On a small three-wheeled device that carries a patient's forearm, an elbow pressing on one end tends to lift the wheel at the other. About 1.5 kg is wanted right over that wheel, 300 times a year. The wheel is 70 across and 25 wide, and its axle lies 20 above the chassis top. From 2.5 mm inboard of the wheel's mid-plane to 25 outboard, the shell leaves at least 94 mm of height above the chassis. Posts at the sides leave 128 of width. Two M6 screws come up through the chassis, 50 to each side of the wheel's centre and 10 outboard of its mid-plane. The wheel must turn freely.

The mass has to share its place with a wheel, so it becomes an arch. I cut it from 25 mm steel plate, 126 wide and 93 high, with an opening of 76 round the axle that clears the 70 mm wheel by 3. Below the axle the opening runs straight down, so the weight can be lowered over the wheel.

That leaves about 7900 mm² of plate: 7900 x 25 x 7.85e-6 = 1.55 kg. Aluminium in the same room would weigh a third of that.

A flat profile suits laser cutting, with no pattern or mould to pay for. The two feet are drilled and tapped M6, 16 deep, in the middle of the plate's thickness. The upper corners have R8. Zinc plating keeps rust off, with the threads masked.

The model, in CadQuery:

```python
"""Counterweight. Lies flat; y is the height above the chassis."""

import cadquery as cq

WHEEL_D = 70
AXLE_Z = WHEEL_D / 2
CHASSIS_Z = 11
CHASSIS_T = 4
CHASSIS_TOP = CHASSIS_Z + CHASSIS_T
WEIGHT = (126, 93, 25)
WEIGHT_ARCH = 76
WEIGHT_BOLT_X = 50

WEIGHT_HOLES = [(s * WEIGHT_BOLT_X, 0) for s in (-1, 1)]
WEIGHT_TAP = 16

w, h, t = WEIGHT
r = WEIGHT_ARCH / 2
arch_y = AXLE_Z - CHASSIS_TOP

arch = (
    cq.Workplane("XY")
    .moveTo(-r, 0)
    .lineTo(-r, arch_y)
    .threePointArc((0, arch_y + r), (r, arch_y))
    .lineTo(r, 0)
    .close()
    .extrude(t)
)

weight = (
    cq.Workplane("XY")
    .box(w, h, t, centered=(True, False, False))
    .edges("|Z and >Y")
    .fillet(8)
    .cut(arch)
)

weight = (
    weight.copyWorkplane(cq.Workplane("XZ", origin=(0, 0, t / 2)))
    .pushPoints(WEIGHT_HOLES)
    .hole(6, WEIGHT_TAP)
)

result = weight
```
